An equipment case is bolted down through the hollow side rails of a boat's frame. Tightening the bolts must not crush the rails.

- Rail: aluminium box, 20 mm wide, 50 mm deep, 2 mm walls. The bolt runs through its depth.
- Bolt: M6, with a 12 mm washer under the rail. A 3 mm plate lies flat on top.
- The bolt's axis is 3 mm off the rail's centre line, so 5 mm from the inner surface of the nearer side wall.
- Holes in the rail's top and bottom will be made to suit this part.
- Clamping force: 2.5 kN.
- The faces above and below must be flat afterwards, and no water should enter the rail here.
- The frame is coated when complete and used in salt water.
- 80 a year.

A tube around the bolt carries the clamping force straight from washer to plate. It is sawn from aluminium tube, 50 mm long to match the rail, and welded in at both ends. The weld closes the rail to water and is ground flush.

The nearer side wall sets the outside diameter: 5 mm from axis to wall allows exactly 10 mm. Anything larger would have to cut into the wall. A 1.5 mm wall then leaves a 7 mm bore, which gives an M6 bolt half a millimetre all round for the welded frame's errors.

The cross-section is 40 mm², so 2.5 kN presses it to 62 MPa. 6063, the rail's usual alloy, yields at only about 65 MPa after welding. A torque wrench can miss the force by a quarter, which makes 78 MPa, so a sleeve of 6063 could be crushed. It must be sawn from 6061-T6 tube instead, which keeps about 105 MPa beside a weld. The bolt's torque still has to be controlled. The 12 mm washer also overlaps the rail's own wall.

The part in build123d (millimetres):

```python
"""Rail sleeve."""

from build123d import *

CLEAR = {3: 3.4, 4: 4.5, 5: 5.5, 6: 6.6}  # ISO 273 clearance holes
BAR = (20, 20)
SIDE_RAIL = (20, 50)
SMALL_SLEEVE = (8, 1)
LARGE_SLEEVE = (10, 1.5)
POST = (60, 25)
LOW = (Align.CENTER, Align.CENTER, Align.MIN)
SLEEVES = {"Rail sleeve": (*LARGE_SLEEVE, SIDE_RAIL[1]), "Post sleeve": (LARGE_SLEEVE[0], (LARGE_SLEEVE[0] - CLEAR[5]) / 2, POST[1]), "Bar sleeve": (*SMALL_SLEEVE, BAR[0])}
name = "Rail sleeve"

d, wall, length = SLEEVES[name]
with BuildPart() as piece:
    Cylinder(d / 2, length, align=LOW)
    Hole(d / 2 - wall)

result = piece.part
```
